A rover's satellite receiver and compass has to stand clear above the autopilot, at least 150 mm over two slotted rails whose middles are 254 mm apart, with its top no higher than 245 mm above them. The receiver is 68 mm across and 18.5 mm high, on a 30 mm foot with two M3 threads 18 mm apart across the rover; the rails take M6 bolts anywhere along their top slots. Someone will lean on it: allow 150 N from the front at the top, outdoors, on 50 rovers a year.

Set across both rails, a single bent strip leaves the autopilot's place free below. It is 3 mm 5052, laser-cut, with four bends, and stands 183 mm high on legs at 67 degrees. The sloping legs leave about 71 mm of flat top, enough for the 68 mm receiver.

The push from the front settles the 76 mm width, because the legs then bend edgewise: 150 N × 183 mm = 27 N m gives about 5 MPa. The bolts in each foot are 56 mm apart, so each of the two front ones pulls with about 245 N.

The feet are 25 mm long. Their 6.6 mm holes lie so close to a bend that folding would stretch them, so they are drilled afterwards. The receiver's holes sit 17 mm behind the strip's middle, with its foot still wholly on the metal. The outer corners are rounded to 3 mm.

The model, in CadQuery:

```python
"""Bridge."""

import math
import cadquery as cq

SHEET = 3
BEND_R = 4
CLEAR = {3: 3.4, 4: 4.5, 5: 5.5, 6: 6.6, 8: 9}
RAIL_X = 127
BRIDGE_Y, BRIDGE_W, BRIDGE_H = 71, 76, 183
BRIDGE_SPAN, BRIDGE_FOOT, BRIDGE_ANGLE = 281, 25, 67
BRIDGE_CORNER, BRIDGE_BOLT_PITCH = 3, 56
BRIDGE_RUN = (BRIDGE_H - SHEET) / math.tan(math.radians(BRIDGE_ANGLE))
BRIDGE_KNEE = BRIDGE_SPAN / 2 - BRIDGE_FOOT
PUCK_Y = 88
PUCK_SCREW_PITCH = 18
SIDES = (1, -1)


def grid(centre, pitch):
    return [(centre[0] + sx * pitch[0] / 2, centre[1] + sy * pitch[1] / 2) for sx in SIDES for sy in SIDES]


BRIDGE_BOLTS = grid((0, BRIDGE_Y), (2 * RAIL_X, BRIDGE_BOLT_PITCH))
PUCK_SCREWS = [(side * PUCK_SCREW_PITCH / 2, PUCK_Y) for side in SIDES]

# Half of the upper and lower faces of the sheet, with sharp bends
miter = SHEET / 2 * math.tan(math.radians(BRIDGE_ANGLE / 2))
shoulder = BRIDGE_KNEE - BRIDGE_RUN
upper = [(BRIDGE_SPAN / 2, SHEET), (BRIDGE_KNEE + miter, SHEET), (shoulder + miter, BRIDGE_H)]
lower = [(BRIDGE_SPAN / 2, 0), (BRIDGE_KNEE - miter, 0), (shoulder - miter, BRIDGE_H - SHEET)]
section = upper + [(-x, z) for x, z in upper[::-1]] + [(-x, z) for x, z in lower] + lower[::-1]


def is_bend(edge):
    return abs(edge.Center().x) < BRIDGE_SPAN / 2 - 1


def is_inside(edge):
    return SHEET / 2 < edge.Center().z < BRIDGE_H - SHEET / 2


bridge = (
    cq.Workplane("XZ")
    .polyline(section)
    .close()
    .extrude(BRIDGE_W / 2, both=True)
    .edges("|Y")
    .filter(lambda e: is_bend(e) and is_inside(e))
    .fillet(BEND_R)
    .edges("|Y")
    .filter(lambda e: is_bend(e) and not is_inside(e))
    .fillet(BEND_R + SHEET)
    .edges("|Z")
    .fillet(BRIDGE_CORNER)
)
bridge = (
    bridge.faces(">Z")
    .workplane(origin=(0, 0, BRIDGE_H))
    .pushPoints([(x, y - BRIDGE_Y) for x, y in BRIDGE_BOLTS])
    .hole(CLEAR[6])
    .faces(">Z")
    .workplane(origin=(0, 0, BRIDGE_H))
    .pushPoints([(x, y - BRIDGE_Y) for x, y in PUCK_SCREWS])
    .hole(CLEAR[3])
)

result = bridge
```
